- Closes the air vent of an underwater hull. Crews open and shut it by hand, with wet fingers, at each battery change.
- Mates with a bolt head, 16 mm across flats, measured from its outer face: a seat 10 mm across and 1.15 deep, a 6.6 mm bore to 3.5 mm, then an M6 thread to 12 mm.
- Seals on a 6 x 1.5 O-ring in that seat.
- Other fittings leave it a circle 23 mm across.
- Water presses on it with 1.0 MPa at depth; salt and grit around.
- Yearly need: 400.

Fingers need a knob, and the ring needs a flat face that stops on metal. One turned piece in anodised 6061-T6 gives both.

The knob is 14 mm across and 7 high, with 0.5 mm chamfers. A smooth rim gives wet fingers no grip, so the rim has a straight knurl of 0.8 mm pitch: 55 grooves, 0.3 mm deep, that run out in the chamfers and leave the flat face whole. The knob covers the 10 mm seat with 1.5 mm of flat face to spare all round and lands on the bolt's face, so the seat's depth sets the squeeze of the ring and not the user's hand.

The stem is 10 mm long. It ends 2 mm before the bolt's thread does, so it cannot bottom first. Its top 2.5 mm is left plain, where the ring sits, and the thread below engages over 6.5 mm. The ring's 6 mm bore is the stem's own size, so no stretch holds it there: it can slip off while the plug is out, and the crew must see that it is in place before they shut the vent. A 0.7 mm chamfer at the tip helps it find the thread.

At depth the water pushes with 1.0 × π/4 × 10² = 79 N, and it pushes the plug shut.

The model, in CadQuery:

```python
"""Vent plug."""

import cadquery as cq

VENT_D = 6
PLUG_D = 14
PLUG_H = 7
PLUG_L = 10
PLUG_TIP = 0.7
KNURLS = 55  # grooves round the rim, 0.8 apart
KNURL_DEPTH = 0.3  # less than the chamfers
EDGE = 0.5

knob, stem = PLUG_D / 2, VENT_D / 2
part = (
    cq.Workplane("XZ")
    .polyline(
        [
            (0, PLUG_H),
            (knob - EDGE, PLUG_H),
            (knob, PLUG_H - EDGE),
            (knob, EDGE),
            (knob - EDGE, 0),
            (stem, 0),
            (stem, PLUG_TIP - PLUG_L),
            (stem - PLUG_TIP, -PLUG_L),
            (0, -PLUG_L),
        ]
    )
    .close()
    .revolve(360, (0, 0, 0), (0, 1, 0))
)

# straight knurl for wet fingers; its grooves run out in the chamfers
grooves = (
    cq.Workplane("XY")
    .polarArray(knob, 180 / KNURLS, 360, KNURLS)
    .polygon(4, 2 * KNURL_DEPTH)
    .extrude(PLUG_H)
)

result = part.cut(grooves)
```
